The lower housing of a 115 V supply slides onto a buffer tank. Datum is its tank-side face, centreline and the bench. The tank offers rails at least 119.4 mm apart, with hooks at z = 6.5 that end at x = 44, 1.7 mm high and reaching in to y = ±58.3 there, and thicken by 0.6 degrees a face toward the tank; ledges up to z = 3.4 outside y = ±36, which end at x = 44 too; towers outside y = ±43 up to x = 14.5; and bosses of 7.5 mm at y = ±53.5, z = 34.5, ending at x = 27. Inside go a power board at z = 9 (screws at x = 9, y = ±19.5 and x = 62.5, y = ±40), two contacts screwed down at x = 48.5, y = ±53.5, z = 29.5, and a mains inlet needing 20.4 x 12.4 mm in the rear wall at x = 32.5, z = 19.5. A cover closes it at z = 47.5, with screw bosses down to z = 38.2 at x = 9, y = ±30.5 and x = 61.5, y = ±50.5. Buffer may drip through a notch in that cover at x = 4.7, y = 0, and a lid switch's lever, 3.2 mm wide, reaches in under the notch from the front: it passes y = -7.5 at x = 5.6, above z = 42. A 12 mm finger mustn't reach the live contacts; 3,000 are built a year.

Mains inside calls for a flame-retardant plastic, so the case is moulded in ABS V0, with 2.2 mm walls and 1 degree of draft. Its 79 mm wide nose enters between the towers, and the body widens to 120 mm behind them. A narrower plinth passes the ledges.

Grooves along both sides take the hooks with 0.15 mm of play. The socket mouths are 7.8 mm holes, countersunk to guide the bosses in and too small for the finger. Slides in the mould form mouths, grooves, inlet opening and the badge's shallow recess in the front wall.

A chute inside the nose carries drips straight through the floor, past the boards. A wall screens each contact from the boards, and four small cheeks keep each contact from turning on its screw.

Four hollow pillars rise to z = 38.2. The cover's screws go up inside them, so none shows on top. The contacts' posts are cored from below.

The model, in CadQuery:

```python
"""Case; x counts from its tank-side face, but RAIL_END and PEG_X count from the tank's far end, SUPPLY_X before that face."""

import math
import cadquery as cq

DRAFT, CORE_DRAFT, COVE = 1, 0.6, 0.7  # COVE: radius of moulded inside corners
SLOPE = math.tan(math.radians(DRAFT))
CORE_SLOPE = math.tan(math.radians(CORE_DRAFT))
SIDES = (-1, 1)  # front (-y) and rear (+y)
BASE = 1  # underside of tank and supply above the bench
FOOT_D, FOOT_H = 8, 1.5
WALL = 2.5
HALF = 64
EAR_Y = 43
EDGE = 1.2
TOWER_Y = (HALF + EAR_Y) / 2
RAIL_END = 163
HOOK_Y, HOOK_Z, HOOK_H, HOOK_PLAY = 58.3, 6.5, 1.7, 0.15  # a hook along each rail runs in a groove of the supply
BOSS_D = 7.5
PEG_X = 123.7
PIN_Y, PIN_Z = TOWER_Y, 34.5
SUPPLY_X = 119
LENGTH, SUPPLY_HALF, STEP, NOSE_HALF, CORNER = 71, 60, 18, 39.5, 8
SUPPLY_PLAN = [(0, NOSE_HALF), (STEP, NOSE_HALF), (STEP, SUPPLY_HALF), (LENGTH, SUPPLY_HALF)]
NOTCH_L = 15
NOTCH_HALF = 6.8
CHUTE_L, CHUTE_HALF, CHUTE_Z, BAFFLE = 8.1, 7.5, 42, 1.1  # what is spilt in the notch falls through a chute to the bench
SHELL = 2.2
UNDER = 3.5
SEAM = 47.5
PLINTH = 3
PLINTH_STEP = 41  # the plinth is as narrow as the nose where it passes the ledges
PLINTH_PLAN = [(PLINTH_STEP if x == STEP else x, y) for x, y in SUPPLY_PLAN]
TONGUE, TONGUE_H = 1.05, 2
CASE_FLOOR = BASE + SHELL
FILM = 0.3
BADGE_X, BADGE_Z, BADGE = 41.5, 26, (35.5, 9)
INLET_X = 32.5
INLET_Z = 19.5
INLET_CUT = (20.4, 12.4)
PILLARS = [(x, s * y) for x, y in ((9, 30.5), (61.5, 50.5)) for s in SIDES]
PILLAR_D, PILLAR_BORE, PILLAR_FLOOR = 8.6, 6, 2
SCREW_D, SCREW_L, SMALL_D, SMALL_L, PILOT = 2.9, 8, 2.2, 6.5, 0.8
SUPPLY_FEET = [(x, s * y) for x, y in ((18, 27), (52, 47)) for s in SIDES]
CONTACT_X, CONTACT_Z = 48.5, PIN_Z - 5
STRIP = 0.5
CHANNEL = 6
CONTACT_L = 8
SCREEN_Y, SCREEN_END, SCREEN_TOP, SCREEN_GAP = 48.5, 54.5, 41, 3.5  # a wall screens each contact from the boards; the lead leaves over its low end
POWER_Z = 9
CONTROL_TOP = 38.2
POWER_HOLES = [(x, s * y) for x, y in ((9, 19.5), (62.5, 40)) for s in SIDES]
MOUNT_D = 3.2
LEVER_W = 3.2
SWITCH_X = PEG_X - SUPPLY_X + 0.9


def level(z):
    return cq.Workplane("XY", origin=(0, 0, z))


def supply_plan(inset=0, corners=SUPPLY_PLAN, lean=0):
    """An outline symmetric about y = 0, from its rear corners; lean is what the draft takes off it besides the inset."""
    total = inset + lean
    half = [(x - total if x == LENGTH else x + total, y - total) for x, y in corners]
    points = [(x, -y) for x, y in half] + half[::-1]
    outline = cq.Sketch().polygon(points + points[:1])
    radii = (EDGE - lean, EDGE + lean, EDGE - lean, CORNER - total)
    for (x, y), radius in zip(half, radii):
        for s in SIDES:
            corner = cq.selectors.NearestToPointSelector((x, s * y, 0))
            outline = outline.reset().vertices(corner).fillet(radius)
    return outline.reset()


def drafted(top, bottom, inset=0, corners=SUPPLY_PLAN):
    """A block on the supply's plan that narrows downwards."""
    lower = supply_plan(inset, corners, (top - bottom) * SLOPE)
    return (
        level(top)
        .placeSketch(supply_plan(inset, corners), lower.moved(cq.Location(cq.Vector(0, 0, bottom - top))))
        .loft(ruled=True)
    )


def case_wall(side, x, z):
    """The leaning outside of the case's front or rear wall."""
    return cq.Plane(
        origin=(x, side * (SUPPLY_HALF - (SEAM - z) * SLOPE), z),
        xDir=(-side, 0, 0),
        normal=(0, side, -SLOPE),
    )


def rail_grooves(play):
    """The grooves for the hooks on the cradle's rails; they taper, and close up as the supply comes home."""
    growth = 2 * LENGTH * CORE_SLOPE
    return (
        cq.Workplane("YZ", origin=(RAIL_END + 2 * play - LENGTH - SUPPLY_X, 0, 0))
        .pushPoints([(s * (HOOK_Y + WALL), HOOK_Z) for s in SIDES])
        .rect(2 * (WALL + play) + growth, HOOK_H + 2 * play + growth)
        .extrude(LENGTH, taper=CORE_DRAFT)
    )


def chute():
    """The inside of the drain chute, which lies against the nose's wall."""
    return (
        level(SEAM)
        .center((SHELL + CHUTE_L) / 2, 0)
        .rect(CHUTE_L - SHELL, 2 * CHUTE_HALF)
        .extrude(-SEAM, taper=DRAFT)
    )


def inlet_opening():
    return (
        cq.Workplane("XZ", origin=(INLET_X, SUPPLY_HALF, INLET_Z))
        .rect(*INLET_CUT)
        .extrude(SUPPLY_HALF - SCREEN_Y + BAFFLE)
        .edges("|Y")
        .fillet(2)
    )


foot, pillar_h = (SEAM - UNDER) * SLOPE + PLINTH, CONTROL_TOP - CASE_FLOOR
posts, cheek = [(CONTACT_X, s * PIN_Y) for s in SIDES], CHANNEL / 2 + STRIP + 0.05 + BAFFLE / 2
ribs = [  # top, middle and size
    (SEAM, (CHUTE_L + BAFFLE + 1) / 2, 0, (CHUTE_L + BAFFLE - 1, 2 * (CHUTE_HALF + BAFFLE))),  # chute
    (SCREEN_TOP, (STEP + 1 + SCREEN_END) / 2, SCREEN_Y, (SCREEN_END - STEP - 1, BAFFLE)),  # screens
    (CONTACT_Z - 1, SCREEN_END + SCREEN_GAP / 2, SCREEN_Y, (SCREEN_GAP + 1, BAFFLE)),
    (HOOK_Z + WALL, (STEP + 1 + CONTACT_X) / 2, HOOK_Y - 1, (CONTACT_X - STEP - 1, SHELL)),  # backing of the grooves
    (CONTACT_Z - 1, CONTACT_X, PIN_Y, (BAFFLE, 2 * (PIN_Y - SCREEN_Y))),  # ties of the contacts' posts
    *[(CONTACT_Z + 2.5, CONTACT_X + t * (CONTACT_L - BAFFLE) / 2, PIN_Y + s * cheek, (BAFFLE, BAFFLE)) for s in SIDES for t in SIDES]]  # cheeks that aim the contacts

outside = drafted(SEAM, UNDER).faces("<Z").edges().fillet(0.4)
outside = outside.union(drafted(UNDER, BASE, foot, PLINTH_PLAN))  # plinth

case = outside.cut(drafted(SEAM, UNDER + SHELL, SHELL).faces("<Z").edges().fillet(COVE / 2))
case = case.cut(drafted(UNDER + SHELL, CASE_FLOOR, foot + SHELL, PLINTH_PLAN).faces("<Z").edges().fillet(COVE))

for places, top, d in ((PILLARS, CONTROL_TOP, PILLAR_D), (POWER_HOLES, POWER_Z, 2 * SCREW_D), (posts, CONTACT_Z, 2 * SMALL_D + 0.2)):
    case = case.union(
        level(CASE_FLOOR)
        .pushPoints(places)
        .circle(d / 2 + (top - CASE_FLOOR) * SLOPE * CORE_DRAFT)
        .extrude(top - CASE_FLOOR, taper=CORE_DRAFT)
    )
for top, x, y, (length, width) in ribs:
    height = top - CASE_FLOOR + 0.5
    growth = 2 * height * CORE_SLOPE
    case = case.union(
        level(CASE_FLOOR - 0.5)
        .pushPoints([(x, s * y) for s in SIDES] if y else [(x, 0)])
        .rect(length + growth, width + growth)
        .extrude(height, taper=CORE_DRAFT)
    )
case = case.intersect(outside)
case = case.cut(chute()).cut(rail_grooves(HOOK_PLAY))

# slot for the lid switch's lever
growth = 2 * (SEAM - CHUTE_Z) * SLOPE
case = case.cut(
    level(SEAM)
    .center(SWITCH_X, -CHUTE_HALF)
    .rect(LEVER_W + 1 + growth, 3 * BAFFLE + growth)
    .extrude(CHUTE_Z - SEAM, taper=DRAFT)
)

# tongue that locates the cover
tongue = (
    level(SEAM)
    .placeSketch(supply_plan(SHELL - TONGUE))
    .extrude(TONGUE_H)
    .cut(level(SEAM).placeSketch(supply_plan(SHELL)).extrude(TONGUE_H))
    .cut(level(SEAM).rect(NOTCH_L, 2 * (NOTCH_HALF + SHELL + 0.3)).extrude(TONGUE_H))
)
case = case.union(tongue)

# the cover's screws go up inside the pillars
case = case.cut(
    level(BASE)
    .pushPoints(PILLARS)
    .circle(PILLAR_BORE / 2 + pillar_h * SLOPE * CORE_DRAFT)
    .extrude(CONTROL_TOP - PILLAR_FLOOR - BASE, taper=CORE_DRAFT)
)
case = case.copyWorkplane(level(CONTROL_TOP)).pushPoints(PILLARS).hole(MOUNT_D, 2 * PILLAR_FLOOR)
case = case.copyWorkplane(level(POWER_Z)).pushPoints(POWER_HOLES).hole(PILOT * SCREW_D, SCREW_L - 1)
case = case.copyWorkplane(level(CONTACT_Z)).pushPoints(posts).hole(PILOT * SMALL_D, SMALL_L + 1)

# the contacts' posts are cored from below
case = case.cut(
    level(BASE)
    .pushPoints(posts)
    .circle(1.4)
    .extrude(CONTACT_Z - SMALL_L - 2.5 - BASE, taper=CORE_DRAFT)
)
case = case.cut(level(BASE).pushPoints(SUPPLY_FEET).circle(FOOT_D / 2 + 0.2).extrude(FOOT_H - BASE))

# socket mouths
ledge = cq.Workplane(cq.Plane(origin=(STEP, 0, PIN_Z), xDir=(0, 1, 0), normal=(-1, 0, 0)))
case = (
    case.copyWorkplane(ledge)
    .pushPoints([(s * PIN_Y, 0) for s in SIDES])
    .cskHole(BOSS_D + 0.3, BOSS_D + 1.8, 90, 2 * SHELL)
)

case = case.cut(inlet_opening())
case = case.cut(
    cq.Workplane(case_wall(-1, BADGE_X, BADGE_Z))
    .slot2D(BADGE[0] + 0.4, BADGE[1] + 0.4)
    .extrude(-FILM)
)

result = case
```
